- Job: sense overload in one pole of an 80 A breaker by bending until it turns a trip bar. 300,000 a year.
- It stands against the flat upright face of a heater strap. Datum: that face, the strap's centreline and the base floor.
- Two 2 mm rivets hold it, at heights 6.3 and 11.5 mm. The strap's foot bend ends 2.7 mm up.
- The trip bar's axis is 33.5 mm up. Its paddle face stands 5.5 mm in front of the datum face and reaches 46 mm up.
- An M2 screw, adjustable and locked by a nut, pushes the paddle at height 43.5 mm. The bar lets go after 6°, with about 3 N at the screw.
- Estimated temperature rise: 73 K at 84 A, which must not trip, and 111 K at 104 A, which must.
- Room: a spring leg passes 3.7 mm from the centreline; the ceiling is 50.5 mm up.

The travel between "hold" and "trip" decides this part. From the upper rivet to the screw is 32 mm. With 1 mm strip of deflection constant 20.8 x 10⁻⁶ per kelvin, the screw moves 20.8 x 10⁻⁶ x 73 x 32² = 1.55 mm at 84 A and about 2.4 mm at 104 A. Both are estimates to be tested.

The bar needs 10 x tan 6° = 1.05 mm, and its 3 N bends the strip back by roughly 0.4 mm. The rest is a gap that the screw sets pole by pole, so that tripping falls inside the window. The side that expands more faces the heater, so the strip bends toward the bar.

It is a flat blank from clad strip, 7 mm wide, which clears the spring leg by 0.2 mm. The lower end starts 3.3 mm up, above the heater's bend, so the strip lies flat on its heat source.

One millimetre holds only 2.5 turns of M2. An extruded collar on the bar side adds 0.8 mm and makes it 4.5.

CAD program (FreeCAD, mm):

```python
"""Bimetal. x = 0 is the heater strap's centreline and z = 0 the base floor.

y = 0 is the middle of the strip's thickness: the heater's face lies at y = +0.5, the trip bar toward -y.
"""

import FreeCAD as App
import Part
from FreeCAD import Vector

RIVETS = (6.3, 11.5)  # above the floor
BIMETAL_W = 7
BIMETAL_T = 1
BIMETAL_Z = (3.3, 47)
ADJUST_Z = 43.5
BIMETAL_HOLES = [(0, z, 2.1) for z in RIVETS]
ADJUST_COLLAR = 0.8


def across(d, x, z, y0, y1):
    """A cylinder of diameter d along y, from y0 to y1."""
    return Part.makeCylinder(d / 2, y1 - y0, Vector(x, y0, z), Vector(0, 1, 0))


strip = Part.makeBox(
    BIMETAL_W, BIMETAL_T, BIMETAL_Z[1] - BIMETAL_Z[0],
    Vector(-BIMETAL_W / 2, -BIMETAL_T / 2, BIMETAL_Z[0]),
)
corners = [e for e in strip.Edges if e.BoundBox.YLength > BIMETAL_T / 2 and abs(e.Length - BIMETAL_T) < 1e-6]
strip = strip.makeFillet(1, corners)

for x, z, d in BIMETAL_HOLES:
    strip = strip.cut(across(d, x, z, -BIMETAL_T, BIMETAL_T))

collar = across(2 + BIMETAL_T, 0, ADJUST_Z, -BIMETAL_T / 2 - ADJUST_COLLAR, -BIMETAL_T / 2)
hole = across(2, 0, ADJUST_Z, -BIMETAL_T / 2 - 2 * ADJUST_COLLAR, BIMETAL_T)

result = strip.fuse(collar).cut(hole).removeSplitter()
Part.show(result)
```
